A slide on two rails needs an end stop that users can move along. Heights are from the rails' top faces.

The rails are 15 mm wide and 80 apart between centres. Their screw holes have 6 mm counterbores, 40 mm apart; the last pair is 13.5 mm from the rubber pads on the end cap, and must be usable. Between the rails a cover strip lies 5.7 below.

The stop is held at one pair of holes. In each goes a hollow pin, 5.9 thick, that must reach 4 mm into the rail; it is 23 long under a flange 7.5 wide and 2 thick. An M3 screw through it, with a head 3 high, clamps everything down, and nothing may stand proud.

The slide brings two rubber rods, 12 mm thick, at ±15.4 from the middle and 4 up. They swell to 15 and push with 2.2 kN in a crash. 300 a year.

It is a plain bridge over both rails, 40 x 100 x 25, milled from 6061-T6 plate in two set-ups.

The pins set the height. They are 23 long and go 4 mm into the rail, so their flanges sit 19 mm up; a recess 8 wide and 6 deep above that hides flange and screw head.

The pin holes are 14.5 mm off the middle, 5.5 from the rear face. On the last pair of rail holes the block then clears the rubber pads by 8 mm; with holes in the middle it would foul them. The price is a short lever against tipping. The rods push 4 mm up and the pins hold about 2 mm down, so each screw sees 2,200 x 6 / 5.5 / 2 = 1.2 kN, or 240 MPa in an M3.

A tongue 64.6 wide reaches 5 mm down between the rails. It guides the block with 0.4 mm of play, and backs the rods' lower edges. It stays 0.7 above the strip.

The model, in FreeCAD:

```python
"""Stop block. Two long screws clamp it on the rails; with them and their pins out, it slides along to another pair of holes.

The rails' top faces lie at z = 50 here, not at 0.
"""

import FreeCAD as App
import Part
from FreeCAD import Vector

HEAD_ROOM = {2.5: 4.8, 3: 6, 4: 8}  # counterbores
RAIL_Y, RAIL_Z = 40, 40
RAIL_W = 15
RAIL_H = 10
RAIL_TOP = RAIL_Z + RAIL_H
STOP_L, STOP_W, STOP_H, STOP_CHAMFER = 40, 100, 25, 0.6
STOP_TOP = RAIL_TOP + STOP_H
STOP_PIN_X = -14.5
STOP_SINK_D, STOP_SINK = 8, 6  # depth
TONGUE_W, TONGUE_Z = 2 * RAIL_Y - RAIL_W - 0.4, 45  # with upright sides, between the rails
STOP_PINS = [(STOP_PIN_X, -RAIL_Y), (STOP_PIN_X, RAIL_Y)]


def blind_hole(d, depth, at):
    return Part.makeCylinder(d / 2, depth, at, Vector(0, 0, -1))


block = Part.makeBox(STOP_L, STOP_W, STOP_H, Vector(-STOP_L / 2, -STOP_W / 2, RAIL_TOP))
tongue = Part.makeBox(STOP_L, TONGUE_W, RAIL_TOP - TONGUE_Z, Vector(-STOP_L / 2, -TONGUE_W / 2, TONGUE_Z))
block = block.fuse(tongue).removeSplitter()
block = block.makeChamfer(STOP_CHAMFER, [e for e in block.Edges if e.CenterOfMass.z > STOP_TOP - 0.001])
for x, y in STOP_PINS:
    at = Vector(x, y, STOP_TOP)
    block = block.cut(blind_hole(STOP_SINK_D, STOP_SINK, at))
    block = block.cut(blind_hole(HEAD_ROOM[3], STOP_H, at))

result = block
Part.show(result)
```
